A drone's folding arm is held open, and held folded, by a small sprung plunger that rides on the fixed hinge post. Distances below are from the hinge axis along the plunger's line.

- Post: ABS, radius 3.5 mm, with two V-shaped flutes of 120° whose bottoms lie at 2.8 mm. At the post's top the flutes deepen to 2.4 mm, and the rim has a 0.4 mm chamfer. Each flute lies 6° past the arm's stop, so the plunger must keep pressing the arm against that stop.
- Guide in the arm: 3.2 × 3.2 mm, from the hinge bore at 3.6 to 7.7 mm.
- Behind it a pocket 4.2 mm wide, from 7.7 to 10.1 mm, limits the travel.
- A coil spring of 3 mm outside diameter bears on the back at 9.5 mm with 16 N.
- Holding torque: well above the rotor's 10 N·mm.
- The arm is pushed down over the post at assembly, in its open position, with plunger and spring already inside.
- 2,000 folds, dry, no grease.
- 400,000 a year.

Acetal slides on ABS without grease and moulds accurately at this size.

The nose has the flute's own 120° angle, but its tip stands at 3.1 mm, short of the flute's bottom. With the arm on its stop, the nose therefore bears on the flute's near lip and keeps pushing. The 16 N splits into 9.2 N sideways at 3.46 mm and 16 N at 0.76 mm, which makes 44 N·mm, over four times the rotor's torque.

To pass from one flute to the other the nose lifts about 0.4 mm; the pocket allows 0.6. The neck is 3 × 3 mm, with 0.1 mm a side in its guide. A head 4 mm wide and 1 mm thick gives the spring a flat seat and keeps the plunger from leaving the arm when the post is absent.

Off the post, the spring pushes the tip out to 2.3 mm. The nose is bevelled by 0.6 mm above and below, so its leading edge then stands at 2.9 mm and enters the flute's deeper top, and the post cams it back during assembly. Between the flutes that edge would land on the post's end, so the arm must go on open. The plunger can go in either way up.

The model, in CadQuery:

```python
"""Detent plunger. The origin lies on the hinge's axis. Both ends of the nose are bevelled, so that it rides onto the post either way up."""

import math
import cadquery as cq

POST_D = 7.1
DETENT = 0.7
DETENT_ANGLE = 60
DETENT_RIDE = 0.3
FLUTE_R = POST_D / 2 - 0.05 - DETENT
NOSE_R = FLUTE_R + DETENT_RIDE
PLUNGER_W = 3
PLUNGER_H = 3
PLUNGER_HEAD = (8.5, 9.5, 4)
PLUNGER_BEVEL = 0.6


def slope(degrees):
    return math.tan(math.radians(degrees))


def detent_vee(tip, length):
    """The detent's V, pointing to -x with its tip at x = tip."""
    flat, half = 0.15, 0.15 + length * slope(DETENT_ANGLE)
    return [(tip, flat), (tip, -flat), (tip + length, -half), (tip + length, half)]


(front, back, head), neck, half = PLUNGER_HEAD, PLUNGER_W / 2, PLUNGER_H / 2

# The neck ends inside the head, even where the bevel sets it back
neck_end = (front + back - PLUNGER_BEVEL) / 2
right = [*detent_vee(NOSE_R, (neck - 0.15) / slope(DETENT_ANGLE))[1:3], (neck_end, -neck)]
outline = right + [(x, -y) for x, y in right[::-1]]

nose = cq.Workplane("XY").polyline(outline).close().extrude(half - PLUNGER_BEVEL, both=True)

# Each bevel is the nose's outline, extruded aslant towards the head
bevel_outline = cq.Wire.makePolygon(
    [cq.Vector(x, y, half - PLUNGER_BEVEL) for x, y in outline], close=True
)
bevel = cq.Workplane(
    obj=cq.Solid.extrudeLinear(bevel_outline, [], cq.Vector(PLUNGER_BEVEL, 0, PLUNGER_BEVEL))
)

plunger_head = cq.Workplane("XY").box(back - front, head, PLUNGER_H).translate(((front + back) / 2, 0, 0))

result = nose.union(bevel).union(bevel.mirror("XY")).union(plunger_head)
```
